- Purpose: hold the upper skin of a robot's body to its pillars, and give the deck's edge a rest and a screw point.
- Datum: the inside of the skin; heights from the floor.
- Skin: 2 mm aluminium band, top edge at 511. Above it, from 513, stands the removable deck's rim, also 2 mm, with a 5 mm hole at 522 for an M4 × 8 screw.
- Deck: underside at 532.
- Pillar: 13 mm hexagon, top at 492, M5 thread 33 behind the skin. The screw has a 15 mm washer.
- The band must be adjustable by 2 mm each way.
- Load: a hand pressing 200 N on the deck's edge.
- 840 a year.

Skin, deck and pillar meet at right angles, so a slice of stock angle does the whole job. The section is 40 × 40 × 5, cut 24 long.

One leg lies on the pillar's top. The other stands against the skin and ends at 532, just where the deck rests. Its lower 19 mm are welded to the band. The rest stands up behind the rim and carries the M4 thread, 30 above the foot.

5 mm gives that thread seven turns. It also takes the hand: 200 N over 24 mm of free leg is 200 × 24 / 100 = 48 MPa.

A 9 mm hole round the M5 screw gives the 2 mm of setting each way.

6063 is the usual alloy for angle and welds to the band. The M4 thread is cut after welding, so that the rim's holes and the lugs can share one jig.

CAD program (FreeCAD, mm):

```python
"""Band lug. x runs along the skin, y up from the foot, which lies 492 above the floor, and z outward from the inside of the skin, so that DOWN points into the body."""

import FreeCAD as App
import Part
from FreeCAD import Vector

DECK_Z = 535
DECK_T = 3
DECK_UNDER = DECK_Z - DECK_T
RIM_SCREW_Z = 522
BAND_LUG = (40, 5, 33)
LUG_L = 24
LUG_BORE = 9
DOWN = Vector(0, 0, -1)

BAND_LUG_Z = DECK_UNDER - BAND_LUG[0]


def angle_section(leg, wall):
    return [(0, 0), (leg, 0), (leg, -wall), (wall, -wall), (wall, -leg), (0, -leg)]


def make_angle(leg, wall, length, holes=()):
    points = [Vector(-length / 2, y, z) for y, z in angle_section(leg, wall)]
    profile = Part.Face(Part.makePolygon(points + points[:1]))
    return profile.extrude(Vector(length, 0, 0)).cut(holes)


leg, wall, reach = BAND_LUG
lug_hole = Part.makeCylinder(LUG_BORE / 2, wall, Vector(0, wall, -reach), Vector(0, -1, 0))
rim_thread = Part.makeCylinder(4 / 2, wall, Vector(0, RIM_SCREW_Z - BAND_LUG_Z, 0), DOWN)

result = make_angle(leg, wall, LUG_L, [lug_hole, rim_thread])
Part.show(result)
```
